A robot's front skirt has a horizontal slot on each side, through which a safety scanner looks out. The slot needs a floor and a ceiling, so that hands and dirt stay out of the drive bay; 1,200 pieces a year in all.

Seen from above, measure back from the skirt's front inner face and inward from its side inner face. The skirt is 2 mm steel, its inner corner has a radius of 88 mm, and its side ends 191 mm back below the slot, but 84 mm back above it. An upright 2 mm steel screen closes the slot's inner side. Its middle line runs straight from 191 back and 83 in to 1 back and 252 in.

Floor and ceiling join skirt and screen into one rigid, coated unit. They must lie flush with the slot's edges and leave the scanner's view open between them. One shape should serve left and right, top and bottom.

With no thickness to spare in the scanner's view, a flat plate is best. I use 2 mm DC01, like the skirt and screen, so that all three weld together without one burning away.

Two edges and the 88 mm corner follow the skirt's inside. The back edge is cut off square at 191 mm, where the skirt ends below the slot. Above the slot the skirt stops at 84 mm, so the last 107 mm of the ceiling's side edge stand free; there the weld to the screen holds the plate. The fourth edge runs parallel to the screen but 6 mm beyond its middle line. That leaves a 5 mm ledge past the screen, enough for a fillet weld and for small errors in the bent screen.

The plate has no folds or holes, so turning it over gives the other hand, and the same blank serves as floor and ceiling. It is laser-cut, then tumbled, since its edges lie where someone cleaning the slot will put their fingers. Coating follows after welding.

The model, in CadQuery:

```python
"""Sill. Floor and ceiling of a scanner slot.

x runs forward and y outward. The skirt's inner faces lie at x = 292 (front) and y = 333 (side); z = 0 is the middle of the plate's thickness.
"""

import cadquery as cq

FRONT = 294
HALF = 335
CORNER = 90
SKIN = 2  # sheet of skirt, screen and this plate
SKIRT_X = 101
BRIDGE_HALF = 82
WALL_FOOT_HALF = 250


sill = (
    cq.Workplane("XY")
    .workplane(offset=-SKIN / 2)
    .polyline(
        [
            (SKIRT_X, WALL_FOOT_HALF - 8),
            (FRONT - SKIN, BRIDGE_HALF - 10),
            (FRONT - SKIN, HALF - SKIN),
            (SKIRT_X, HALF - SKIN),
        ]
    )
    .close()
    .extrude(SKIN)
    .edges("|Z and >X and >Y")
    .fillet(CORNER - SKIN)
)

result = sill
```
